This part closes the top of a 550 mm channel that holds high-voltage wiring, and the whole bar hangs from it on two spring clips. Heights are from the bar's bottom edge.

- Channel below: 26 wide outside, 22 inside, top at 34. Inner lips leave 20 between them, with undersides at 32.5. The channel's sides can spread.
- Clips enter a groove in each side, from 34 to 35, 1.2 deep. The channel's top is its lower face.
- Bar top at 51, with radius 13, to fit the end caps' skirts of 51.6 x 26.6.
- Each cap has a 2.9 mm tapping screw at 46.5, reaching 8.2 in.
- Wire holders inside are 15.6 wide and reach up to 43.
- Load: 5 N of weight, and 10 N more when an emitter point is pulled.
- Removable for service; wiped with alcohol; 3,000 a year.

With one section over 550 mm, I extrude it in PVC and saw it to length. The walls are 2 mm.

The clips lift on the lower rim at 35 mm, so the channel has to hang from the cover. Two legs, 1.4 mm thick, reach down inside it to 30.5 mm. Their barbs catch 0.8 mm under the lips, with 0.2 mm of play in height. A ramp below each barb spreads the channel's sides as the cover is pressed on.

Between leg and rim the section steps out to 11.8 mm from the middle. This step rests on the channel's top and forms the floor of the clip groove, so the closed gap is 1 mm high and 1.2 mm deep without a separate spacer.

The legs' inner faces are 16.8 mm apart and clear the wire holders by 0.6 mm a side. The screw port at the top has a 2.3 mm bore and an open slit, and ends at 44.3 mm, above them.

The model, in build123d:

```python
"""Cover."""

from build123d import *

LENGTH = 559
BODY_H, BODY_W = 51, 26
WALL, EDGE_R = 2, 0.25
SEAM_Z, GROOVE_W, GROOVE_DEPTH = 34.5, 1, 1.2  # the seam is the groove that the mounting clips grip
LIP, LIP_H, LEG_T, LEG_H, LEG_BARB, LEG_PLAY = 1, 1.5, 1.4, 4, 1, 0.2  # snap joint of the cover
PORT_Z, PORT_D, PORT_OD, PORT_SLIT, PORT_TOP = 4.5, 2.3, 5.4, 1.2, 6.7  # ports for ST2.9 screws
CAP_STOP = 4.5
PROFILE_L = LENGTH - 2 * CAP_STOP
INNER_R = BODY_W / 2 - WALL
UPWARD = (Align.CENTER, Align.MIN)


def corners(sketch):
    """The vertices at which an outline has a kink."""
    def ways(v):
        return [e.tangent_at(t) for e in sketch.edges() for t in (0, 1) if (e @ t - Vector(v)).length < 1e-5]
    return [v for v in sketch.vertices() if abs(Vector.dot(*ways(v))) < 0.99]


def screw_port():
    with BuildSketch() as port:
        with Locations((0, PORT_Z)):
            Circle(PORT_OD / 2)
        Rectangle(PORT_OD, PORT_Z, align=UPWARD)
        with Locations((0, WALL / 2)):
            Rectangle(BODY_W, PORT_TOP - WALL / 2, align=UPWARD, mode=Mode.INTERSECT)
    with BuildSketch() as bore:
        with Locations((0, PORT_Z)):
            Circle(PORT_D / 2)
            Rectangle(PORT_SLIT, PORT_OD, align=UPWARD)
    return port.sketch, bore.sketch


def trough(height):
    """An open channel with a round edge at y = 0 and a screw port inside that edge."""
    port, bore = screw_port()
    with BuildSketch() as section:
        with Locations((0, BODY_H / 2)):
            SlotOverall(BODY_H, BODY_W, rotation=90)
            SlotOverall(BODY_H - 2 * WALL, 2 * INNER_R, rotation=90, mode=Mode.SUBTRACT)
        Rectangle(2 * BODY_W, height, align=UPWARD, mode=Mode.INTERSECT)
        add(port)
        add(bore, mode=Mode.SUBTRACT)
    return section.sketch


def cover_section():
    rim, seat, foot = SEAM_Z + GROOVE_W / 2, SEAM_Z - GROOVE_W / 2, SEAM_Z - LEG_H
    leg, catch, groove = INNER_R - LIP - LEG_PLAY, seat - LIP_H - LEG_PLAY, BODY_W / 2 - GROOVE_DEPTH
    with BuildSketch() as section:
        with Locations(Pos(0, BODY_H) * Rot(Z=180)):
            add(trough(BODY_H - rim))
        Polygon((leg - LEG_T, foot), (leg, foot), (leg + LEG_BARB, catch - 0.5), (leg + LEG_BARB, catch), (leg, catch),
                (leg, seat), (groove, seat), (groove, rim + WALL), (INNER_R, rim + WALL), (leg - LEG_T, rim), align=None)
        mirror(about=Plane.YZ)
        fillet(corners(section), EDGE_R)
    return section.sketch


with BuildPart() as cover:
    with BuildSketch(Plane.YZ):
        add(cover_section())
    extrude(amount=PROFILE_L / 2, both=True)

result = cover.part
```
